- Plugs the round opening kept for an optional key lock in a switch's front cover. It is pressed in by hand from the front, and must come out again when a lock is fitted with the cover off.
- Datum: centre of the seat's floor. The seat is 38 mm in diameter and 1.5 deep; a 32 mm hole goes on through the wall.
- Behind the wall, two polycarbonate lugs stand left and right of the hole. They are 7 wide, their inner faces are 32 apart, and they end 9 behind the datum.
- Room behind the datum: 18.5 deep, but from 1 left of the centre to the right, seen from the front, only down to 5 below the centre. Lower down there, a bracket and its screw leave less than 5.
- The front should be flush; IP20, indoors.
- 2000 a year.

A plug that clicks in by hand needs legs that bend without cracking, and polycarbonate does that. It is injection moulded, with two slides to free the barbs.

The head is 36.4 mm across and 1.5 thick, so it fills the seat's depth and lies flush, with 0.8 mm of play all round.

Two legs, 1.3 thick and 5 wide, reach behind the lugs. Each barb stands out 0.95 mm and hooks under its lug by about 0.6. The catch is 9.25 mm below the head, against 9 for the lug, so the barb has 0.25 mm to snap out into. Passing the round hole bends a leg by about 0.9 mm: 3 × 1.3 × 0.9 / (2 × 9.25²) = 2 % strain, which polycarbonate takes for a few fittings. But the legs bend inward, which stretches the outside of each root; with a sharp corner there, a leg could crack when the blank is pressed in. So each root has a radius of 0.8 outside as well as inside. The outer one stands 0.8 mm out from the leg, where the hole leaves 0.25 at most, so the cover's designer is asked for a 1 mm chamfer round the hole's front edge. The 0.5 mm of hole left behind the chamfer still centres the legs; without that, the head's 0.8 mm of play would let a barb slip off its lug.

The barbs' tips slope to lead in. Their catching faces are square, so the blank can't be pulled out from the front; from behind, the legs are squeezed together.

A key under the head keeps the blank from turning in its round hole. Without it, the bracket stops the blank clockwise, seen from the front, but not anticlockwise. Turned that way by about 20°, its barbs would leave the lugs, and it could slide forward until they catch on the 1.5 mm of wall behind the seat: 9.25 - 1.5 = 7.75 mm proud. The key stands straight above the centre, 2.6 wide, 1.2 high and reaching 17.2 from the centre. The cover's designer is asked for a notch for it in the hole's edge, right through the wall, 3 wide and reaching 17.5; the 0.2 mm of play on each side lets the blank turn by less than 1°. Without notch and chamfer in the cover, the head can't lie flush.

CAD program (build123d, mm):

```python
"""Lock blank."""

import math
from build123d import *

def polar(radius, degrees):
    return complex(radius * math.cos(math.radians(degrees)), radius * math.sin(math.radians(degrees)))


def angle(way):
    return math.degrees(math.atan2(way.imag, way.real))


BOTH = (-1, 1)
SNAP_LEG = 9
ROOT_R = 0.8
SNAP_ROOM = 0.25
LOCK_D = 38


def xy(place):
    return (place.real, place.imag)


def profile(*corners):
    """A face with straight sides. A corner is a place, or (place, radius)."""
    corners = [c if isinstance(c, tuple) else (c, 0) for c in corners]
    runs = []
    for k, (place, radius) in enumerate(corners):
        back, on = (corners[i % len(corners)][0] - place for i in (k - 1, k + 1))
        back, on = back / abs(back), on / abs(on)
        half = math.radians(abs(angle(on / back))) / 2
        reach = radius / math.tan(half)
        crown = place + polar(radius / math.sin(half) - radius, angle(back + on))
        runs.append((place + back * reach, crown, place + on * reach))
    return closed(runs)


def closed(runs):
    """A face from arcs (start, crown, end) and the lines between them; an arc of no length is a sharp corner."""
    edges = []
    for (start, crown, end), following in zip(runs, runs[1:] + runs[:1]):
        if abs(end - start) > 1e-6:
            edges.append(Edge.make_three_point_arc(xy(start), xy(crown), xy(end)))
        if abs(following[0] - end) > 1e-6:
            edges.append(Edge.make_line(xy(end), xy(following[0])))
    face = Face(Wire(edges))
    return face if face.normal_at().Z > 0 else -face


def rect(a0, a1, b0, b1, radius=0):
    return profile(*[(complex(a, b), radius) for a, b in ((a0, b0), (a1, b0), (a1, b1), (a0, b1))])


def field(a, b, wide, high, radius=0):
    return rect(a - wide / 2, a + wide / 2, b - high / 2, b + high / 2, radius)


def disc(a, b, diameter):
    return Face(Wire.make_circle(diameter / 2, Plane((a, b, 0))))


def edges_at(builder, axis, level):
    return builder.edges().filter_by_position(axis, level - 0.01, level + 0.01)


def prisms(faces, plane, amount, draft, mode):
    placed = [plane * face for face in (faces if isinstance(faces, list) else [faces])]
    extrude([face if amount > 0 else -face for face in placed], abs(amount), taper=draft, mode=mode)


def along_y(faces, start, end, draft=0, mode=Mode.ADD):
    """Extrudes faces drawn in x and z along y, in the open BuildPart. With draft they narrow toward the end."""
    prisms(faces, Plane.XZ.offset(-start), start - end, draft, mode)


def along_z(faces, start, end, draft=0, mode=Mode.ADD):
    """The same along z, for faces drawn in x and y."""
    prisms(faces, Plane.XY.offset(start), end - start, draft, mode)


head = disc(0, 0, LOCK_D - 1.6)
half = LOCK_D / 2 - 3.25

catch = -SNAP_LEG - SNAP_ROOM
end = catch - 2.5
with BuildPart() as blank:
    along_y([profile(*[complex(s * (half + u), z) for u, z in ((-1.3, 0), (0, 0), (0, catch), (0.95, catch), (0.95, catch - 0.5), (-0.2, end), (-1.1, end))]) for s in BOTH], -3, 3)
    along_z(field(0, 0, 4 * half, 5), 0, end, 1, Mode.INTERSECT)
    along_z(head, 0, 1.5, 1)
    fillet(edges_at(blank, Axis.Z, 0).filter_by(Axis.Y), ROOT_R)  # both sides of each root: fitting stretches the outer one
    along_z(rect(-1.3, 1.3, 14, 17.2), 0, -1.2, 1)  # key that sits in a notch of the cover's hole, against turning

result = blank.part
```
